Each corner of a survey boat's plastic body needs a bracket inside that joins leg, equipment box and floor. Measure x outward from the boat's centre and z up from the floor's upper face.

The shell is 4 mm thick. Its corner flat leans in 3° and ends outside at x 566, z 170.5; a shoulder then runs to x 511, z 198.5, where the level top begins. The flat is 155 mm wide at the shoulder and 162 at the floor, with side walls running back at 45°; the top begins 109 wide.

The leg has four M8 bolts, 48 either side of centre, 40 and 138 down the flat, with a cable passing at 86. The box's M8 bolt comes down at x 400. Two M5 floor screws come up at x 545, 80 either side, beside the floor's stiff lips.

A wave puts 1,000 N upward on the leg, 324 outside the flat. Damp salt air. Twenty a year.

The leg's moment is 1,000 N x 324 mm = 324 N m. Over bolt rows 98 mm apart that pulls 3.3 kN on a pair, which should go into metal and not into the plastic shell.

One strip of 4 mm 5052 sheet, laser cut and folded three times, follows the shell's inside from floor to top. 5052 bends well and stands salt air, and 20 a year need no tool. The bends have a 10 mm inside radius.

The face is 140 mm wide, which leaves 22 mm beside the leg's bolts. Above it the strip narrows to 88 mm to pass under the shoulder, and to 44 mm at its end beyond the box's bolt. A 50 mm hole lets the cable through.

The foot turns in 46 mm and carries two ears, 176 mm over both, because the floor screws stand wider apart than the face. Box and floor screws go into self-clinching nuts, since nobody can hold a loose nut there.

CAD program (CadQuery, mm):

```python
"""Corner bracket. x runs outward from the boat's centre, z up from the ground; the floor's upper face lies at z = 461.5."""

import math
import cadquery as cq

KEEL_Z = 105  # underside of the boat's hulls, over the ground
SHELL_H = 225
SEAM_Z = KEEL_Z + SHELL_H
BODY_Z, SHOULDER_Z, TOP_Z = SEAM_Z + 130, SEAM_Z + 302, SEAM_Z + 330
CORNER_R = 566
SHOULDER_W = 55
BODY_DRAFT = 3
BODY_T = 4
ROOT_BOLTS = [(y, z) for y in (-48, 48) for z in (-138, -40)]
CORNER_HOLE = 50
ROOT_HOLE_Z = -86
CORNER_W, CORNER_ARM, CORNER_T, CORNER_BEND, CORNER_LIP, MOUNT_R = 140, 88, 4, 10, 46, 400
FLOOR_T = 1.5
FLOOR_TOP = BODY_Z + FLOOR_T
EAR_X, EAR_Y, EAR_R = 545, 80, 8  # each bracket's foot has two ears, which hold the floor right beside the ends of its lips
FLOOR_SCREWS = [(EAR_X, side * EAR_Y) for side in (-1, 1)]  # at each corner
CLEAR = {3: 3.4, 4: 4.5, 5: 5.5, 6: 6.6, 8: 9.0}


def tan(angle):
    return math.tan(math.radians(angle))


def beside(line, gap):
    """The line that runs gap to the left of this one."""
    points = [cq.Vector(*p) for p in line]
    lefts = [cq.Vector(0, 0, 1).cross((b - a).normalized()) for a, b in zip(points, points[1:])]
    corners = [p + (a + b) * (gap / (1 + a.dot(b))) for p, a, b in zip(points, lefts[:1] + lefts, lefts + lefts[-1:])]
    return [(p.x, p.y) for p in corners]


def folded(line, thick, radius, width):
    """A sheet that lies to the left of the line, with its bends, which all turn left."""
    other = beside(line, thick)
    sheet = cq.Workplane("XZ").polyline(line + other[::-1]).close().extrude(width / 2, both=True)
    for corners, r in ((line, radius + thick), (other, radius)):
        for x, z in corners[1:-1]:
            sheet = sheet.edges("|Y").edges(cq.selectors.NearestToPointSelector((x, 0, z))).fillet(r)
    return sheet


CLINCH = {3: (4.2, 6.3, 1.5), 4: (5.4, 7.9, 2), 5: (6.4, 8.7, 2), 8: (10.5, 12.7, 5.5)}  # shank, body, height
DRAFT = math.radians(BODY_DRAFT)
ROOT = cq.Plane((CORNER_R, 0, SHOULDER_Z), (0, 1, 0), (math.cos(DRAFT), 0, math.sin(DRAFT)))  # the corner's flat: x across it, y up along it, z out of it


def body_line(reach, bottom):
    """The body's outside, from its rim over the shoulder to the middle of its top."""
    return [(reach + (SHOULDER_Z - bottom) * tan(BODY_DRAFT), bottom), (reach, SHOULDER_Z), (reach - SHOULDER_W, TOP_Z), (0, TOP_Z)]


def make_corner_bracket():
    """Bonded into a corner of the body: it takes the leg's bolts, carries the box and holds the floor."""
    low, shoulder, top, _ = beside(body_line(CORNER_R, BODY_Z), BODY_T)
    heel = (low[0] - (FLOOR_TOP - low[1]) * tan(BODY_DRAFT), FLOOR_TOP)
    line = [(heel[0] - CORNER_LIP, FLOOR_TOP), heel, shoulder, top, (MOUNT_R - 22, top[1])]
    bracket = folded(line, CORNER_T, CORNER_BEND, CORNER_W)

    # the arm passes under the narrow shoulder
    sides = (
        cq.Workplane(ROOT)
        .pushPoints([(side * (CORNER_ARM + CORNER_W) / 2, -19 + 100 / 2) for side in (-1, 1)])
        .rect(CORNER_W, 100)
        .extrude(MOUNT_R, both=True)
    )
    bracket = bracket.cut(sides)

    # and narrows toward the box's bolt
    taper = (
        cq.Workplane("XY", origin=(0, 0, TOP_Z))
        .polyline([(top[0] - 15, CORNER_ARM / 2), (line[-1][0], 22), (line[-1][0], CORNER_ARM / 2)])
        .close()
        .extrude(20, both=True)
    )
    bracket = bracket.cut(taper).cut(taper.mirror("XZ"))

    # the ears
    ears = (
        cq.Workplane("XY", origin=(line[0][0], 0, FLOOR_TOP))
        .box(EAR_X + EAR_R - line[0][0], 2 * (EAR_Y + EAR_R), CORNER_T, centered=(False, True, False))
        .edges("|Z")
        .fillet(EAR_R)
    )
    ear_corners = cq.selectors.BoxSelector(
        (EAR_X + EAR_R - 1, -CORNER_W / 2 - 1, FLOOR_TOP),
        (EAR_X + EAR_R + 1, CORNER_W / 2 + 1, FLOOR_TOP + CORNER_T),
    )
    bracket = bracket.union(ears).edges("|Z").edges(ear_corners).fillet(CORNER_T / 2)

    root_bolts = cq.Workplane(ROOT).pushPoints(ROOT_BOLTS).circle(CLEAR[8] / 2).extrude(-20)
    root_hole = cq.Workplane(ROOT).center(0, ROOT_HOLE_Z).circle(CORNER_HOLE / 2).extrude(-20)
    mount = cq.Workplane("XY", origin=(MOUNT_R, 0, TOP_Z)).circle(CLINCH[8][0] / 2).extrude(-20)
    floor_screws = (
        cq.Workplane("XY", origin=(0, 0, FLOOR_TOP))
        .pushPoints(FLOOR_SCREWS)
        .circle(CLINCH[5][0] / 2)
        .extrude(CORNER_T)
    )
    return bracket.cut(root_bolts).cut(root_hole).cut(mount).cut(floor_screws)


result = make_corner_bracket()
```
